- Radial bearing that centres the spindle of a hand-turned rotary table. Thrust is carried elsewhere.
- Seat: 72.00 mm bore in an iron housing, 35 mm deep, in a boss with a 7 mm wall, ending on a shoulder round a 53 mm hole.
- Spindle: nitrided journal of 59.97 mm. Its flange turns 3 mm above the mouth of the seat.
- Running play wanted: 0.03 mm, as the spindle's socket may run out by 0.02 mm at most.
- Grease is pumped in from below, through the 53 mm hole, and must reach the whole journal.
- Motion: slow turning by hand, endless, many times a shift.
- Side load: up to 3.6 kN from the worm when the operator pulls hard against a jammed table; upright, also the faceplate's weight with 50 kg of work.
- Kept for decades, so it must be replaceable. 40 tables a year, one in each.

Slow turning under grease, against a nitrided journal, suits a plain bush in CuSn12. The worm's 3.6 kN spread over the bore is only 3,600 / (60 × 35) = 1.7 MPa.

The outside is turned to 72.08 mm, so the bush is pressed into its seat with 0.08 mm of interference and needs no screw. When worn, it can be bored out and a new one pressed in. Pressing is expected to close the bore by about 0.04 mm. I therefore hone it to 60.04 mm beforehand, which should leave 60.00 mm and 0.03 mm of play on the journal. At the lower end the shoulder stiffens the boss, so the bore may close by about 0.06 mm there and leave only 0.01 mm of play. After pressing, the bore must therefore be gauged along its length and any tight part honed or scraped out to 60.00 mm.

The bush fills the 35 mm seat and stops 3 mm short of the spindle's flange. A 1 mm bevel outside leads it into the housing.

One groove, 3 mm wide and 1 mm deep, is broached along the full length. Grease arriving at the lower end can then pass up the whole journal. Seat and bore are turned in one chucking to keep them concentric.

CAD program (FreeCAD, mm):

```python
"""Spindle bush, upright; z = 0 is the table's face, 57 mm above the mouth of the seat."""

import FreeCAD as App
import Part
from FreeCAD import Vector

PRESS = 0.04
BUSH_D = 72
BUSH_TOP = -57
BUSH_END = -92

BUSH_BORE = 60 + PRESS  # it closes to 60 as the bush is pressed in, and is drawn as honed
GREASE_GROOVE = (3, 31)  # width and floor of the groove along it

outside = BUSH_D / 2 + PRESS
inside = BUSH_BORE / 2
outer_edge = 1
bore_edge = 0.5

# Half section, up the bore and down the outside, with its edges broken
section = Part.Face(Part.makePolygon([
    Vector(inside + bore_edge, 0, BUSH_END),
    Vector(inside, 0, BUSH_END + bore_edge),
    Vector(inside, 0, BUSH_TOP - bore_edge),
    Vector(inside + bore_edge, 0, BUSH_TOP),
    Vector(outside - outer_edge, 0, BUSH_TOP),
    Vector(outside, 0, BUSH_TOP - outer_edge),
    Vector(outside, 0, BUSH_END + outer_edge),
    Vector(outside - outer_edge, 0, BUSH_END),
    Vector(inside + bore_edge, 0, BUSH_END),
]))
bush = section.revolve(Vector(0, 0, 0), Vector(0, 0, 1), 360)

groove = Part.makeBox(
    GREASE_GROOVE[1], GREASE_GROOVE[0], BUSH_TOP - BUSH_END,
    Vector(0, -GREASE_GROOVE[0] / 2, BUSH_END),
)
bush = bush.cut(groove)

result = bush
Part.show(result)
```
